- Top end of a screw-driven slide that pinches a wire; it also holds the slide's motor.
- Datum: screw axis x = y = 0, underside z = 0.
- Two 12 mm guide rods end at x = ±30, z = 6, each with an M5 thread in its end.
- Bearing 608 (22 x 7) at z = 2.8 to 9.8, with a 1.2 mm wave washer above it.
- It is clamped between plates at y = ±19 by two M5 screws along y, at x = ±19, z = 7.
- Gear motor below, flange at z = 9: 22 mm boss, four M3 on a 28 mm circle, one of them on the x axis. Its belt needs x = 65.5 to go on and up to 68 to tighten.
- Pulleys start at z = 15.
- A sensor that sees metal within 4 mm stands at x = -43, y from 11 to 19, up to z = 4. The unit is also used turned half round.
- Load: the slide can stop against the underside with 1200 N.
- 200 a year.

Rods, screw and motor must stay parallel, so all their seats are milled into one block of 6061-T6 in one set-up. It is 130 x 38 x 14 mm, which leaves 1 mm under the pulleys.

From below come two 12.02 mm rod seats, 6 deep, with screw holes right through, and a 22.01 mm bearing seat. That one is 11 deep, so the wave washer is squeezed to its 1.2 mm. A 17 mm hole lets the screw out.

Beyond x = 47 the underside is cut up by 9 mm, which leaves a 5 mm ledge for the motor. Its boss and its four screws sit in slots 2.5 mm longer than they are wide. The motor slides in to take the belt and out to tension it.

A square corner would stand 1 mm from the sensor and trip it. Cut back by 16 mm, it is 6.4 mm away. Both corners are cut, so the same block serves when turned round. The two clamping screws pass through the full width, and the plates behind and in front take the 1200 N.

CAD program (CadQuery, mm):

```python
"""Head block."""

import math
import cadquery as cq

SIDES = (1, -1)
CLEAR = {3: 3.4, 4: 4.5, 5: 5.5, 6: 6.6}
LEAD_IN = 0.4
N7 = 0.01
H7 = 0.01
BEARINGS = {"6002": (15, 32, 9), "6001": (12, 28, 8), "6901": (12, 24, 6), "608": (8, 22, 7), "708A": (8, 22, 7), "688": (8, 16, 5)}
SEATS = {name: round(outer - N7 if name in ("6001", "6901") else outer + H7, 2) for name, (_, outer, _) in BEARINGS.items()}
BACK_Y = 72
PINCH_Y = 53
BLOCK_W, BLOCK_T, BLOCK_X = 2 * (BACK_Y - PINCH_Y), 14, 42
ROD_X = 30
ROD_D = 12
ROD_SEAT = 6
THRUST_SEAT = 11
HEAD_BOLT_X = 19
PINCH_BELT = dict(pitch=3, width=9, teeth=(30, 30), centres=67.5, back=0.8, land=0.38, tooth=[(0.35, 1.15), (0.65, 0.94), (0.88, 0.55), (1.1, 0)])  # HTD 225-3M-9
HEAD_END, HEAD_STEP_X, HEAD_STEP = 88, 47, 9
HEAD_RELIEF = 16  # both corners at -x are cut back, out of the sensor's field
GEAR_MOTOR_BOSS = 22
GEAR_MOTOR_PCD = 28
GEAR_MOTOR_SEAT, GEAR_MOTOR_SLIDE = GEAR_MOTOR_BOSS + 0.1, (-2, 0.5)  # the motor slides in to take its belt, and out to tension it
MOTOR_SLOT_X, MOTOR_SLOT_L = PINCH_BELT["centres"] + sum(GEAR_MOTOR_SLIDE) / 2, GEAR_MOTOR_SLIDE[1] - GEAR_MOTOR_SLIDE[0]


def circle_of(diameter, count, start=45, z=0):
    return [(diameter / 2 * math.cos(a), diameter / 2 * math.sin(a), z) for a in (math.radians(start + 360 * k / count) for k in range(count))]


RODS = [(side * ROD_X, 0) for side in SIDES]
GEAR_MOTOR_BOLTS = circle_of(GEAR_MOTOR_PCD, 4, 0)

block = (
    cq.Workplane("XY")
    .center((HEAD_END - BLOCK_X) / 2, 0)
    .rect(HEAD_END + BLOCK_X, BLOCK_W)
    .extrude(BLOCK_T)
    .edges("|Z and <X").chamfer(HEAD_RELIEF)
    .edges("|Z and >X").fillet(10)
)
step = cq.Workplane("XY", origin=(HEAD_STEP_X, 0, 0)).box(HEAD_END, BLOCK_W, HEAD_STEP, centered=(False, True, False))
block = block.cut(step)

# The seats of both guide rods and of the screw's bearing, each with its lead-in.
block = (
    block.faces("<Z").workplane(origin=(0, 0, 0))
    .pushPoints(RODS).cboreHole(CLEAR[5], ROD_D + 2 * H7, ROD_SEAT)
    .pushPoints([(0, 0)]).cboreHole(17, SEATS["608"], THRUST_SEAT)
    .faces("<Z").edges("%CIRCLE").chamfer(LEAD_IN)
)

block = (
    block.faces(">Z").workplane(origin=(MOTOR_SLOT_X, 0, 0))
    .slot2D(MOTOR_SLOT_L + GEAR_MOTOR_SEAT, GEAR_MOTOR_SEAT).cutThruAll()
    .pushPoints(GEAR_MOTOR_BOLTS).slot2D(MOTOR_SLOT_L + CLEAR[3], CLEAR[3]).cutThruAll()
)

block = (
    block.faces(">Y").workplane(origin=(0, 0, BLOCK_T / 2))
    .pushPoints([(side * HEAD_BOLT_X, 0) for side in SIDES]).hole(CLEAR[5])
)

result = block
```
